- One of two flat members, above and below, that hold a balancer's front and rear blocks together against its gas springs.
- Datum: the rear block's pivot axis at x = 0, centre line at y = 0.
- Rear block: x = −45 to 55. M12 threads at (−25, ±160), (35, ±160), (−20, 0) and (30, 0).
- Front block: x = 422 to 482. M12 threads at x = 452, y = ±62, ±108 and ±160.
- Both blocks are 370 mm wide, with flat faces in one plane.
- Two M10 locking screws in the rear block, at (0, ±168), must stay reachable from outside.
- Load: 84 kN pushes the blocks apart, half of it on each member.
- Screw heads must not stand out. Light weight is welcome.
- Painted surroundings, indoors; 400 a year.

A straight pull of 42 kN in one plane suits a plain plate: S235, 15 mm thick, laser cut, drilled and painted.

The outline covers both blocks, 527 × 370 mm. Between them a window of 307 × 250 mm takes out 9 kg and leaves a 60 mm strip on each side. Those strips are the weakest section: 42,000 / (2 × 60 × 15) = 23 MPa. Strength therefore does not set the thickness. What uses it is the countersunk M12 heads, which sink about 7 mm and still leave solid plate beneath.

Each end has six screws, so each passes on 7 kN. The window's corners are rounded to 30 mm so that the pull flows round them, and it stops 30 mm short of each block, which leaves full width at the screws.

Two 11 mm holes over the locking screws let a key reach them with the plate in place. The edges are broken on both sides for handling.

The part in OpenSCAD (millimetres):

```openscad
// Tie plate.

$fn = 96;

CHEEK_OUT = -505;
BALANCER_Y = -235;
BALANCER_WIDTH = 370;
TIE_T = 15;
BLOCK_BACK = -45;
BLOCK_FRONT = 55;
HEAD_BACK = 422;
HEAD_FRONT = 482;
PIN_GROOVE = 102;

TIE_SCREW_M = 12;
TIE_SCREW_HOLE = 13.5;
TIE_SCREW_SINK = 2.24 * TIE_SCREW_M;
TIE_SCREW_SPOTS = [
    for (x = [-25, 35], y = [-160, 160]) [x, y],
    for (x = [-20, 30]) [x, 0],
    for (y = [-160, -108, -62, 62, 108, 160]) [(HEAD_BACK + HEAD_FRONT) / 2, y]
];

LOCK_SCREW_HOLE = 11;
TRUNNION_LOCKS = [for (way = [-1, 1]) [0, way * (BALANCER_Y - CHEEK_OUT - PIN_GROOVE)]];

eps = 0.5;

module rectangle(x0, x1, y0, y1, r) {
    translate([x0 + r, y0 + r])
        offset(r = r)
            square([x1 - x0 - 2 * r, y1 - y0 - 2 * r]);
}

module tie_outline() {
    rectangle(BLOCK_BACK, HEAD_FRONT, -BALANCER_WIDTH / 2, BALANCER_WIDTH / 2, 8);
}

module tie_window() {
    rectangle(BLOCK_FRONT + 30, HEAD_BACK - 30, 60 - BALANCER_WIDTH / 2, BALANCER_WIDTH / 2 - 60, 30);
}

// A through hole with a 90 degree countersink at the top face.
module countersunk(d, sink, t) {
    rotate_extrude()
        polygon([
            [0, -eps],
            [d / 2, -eps],
            [d / 2, t - (sink - d) / 2],
            [sink / 2, t],
            [sink / 2, t + eps],
            [0, t + eps]
        ]);
}

difference() {
    linear_extrude(TIE_T)
        difference() {
            tie_outline();
            tie_window();
            for (spot = TRUNNION_LOCKS)
                translate(spot)
                    circle(d = LOCK_SCREW_HOLE);
        }
    for (spot = TIE_SCREW_SPOTS)
        translate([spot[0], spot[1], 0])
            countersunk(TIE_SCREW_HOLE, TIE_SCREW_SINK, TIE_T);
}
```
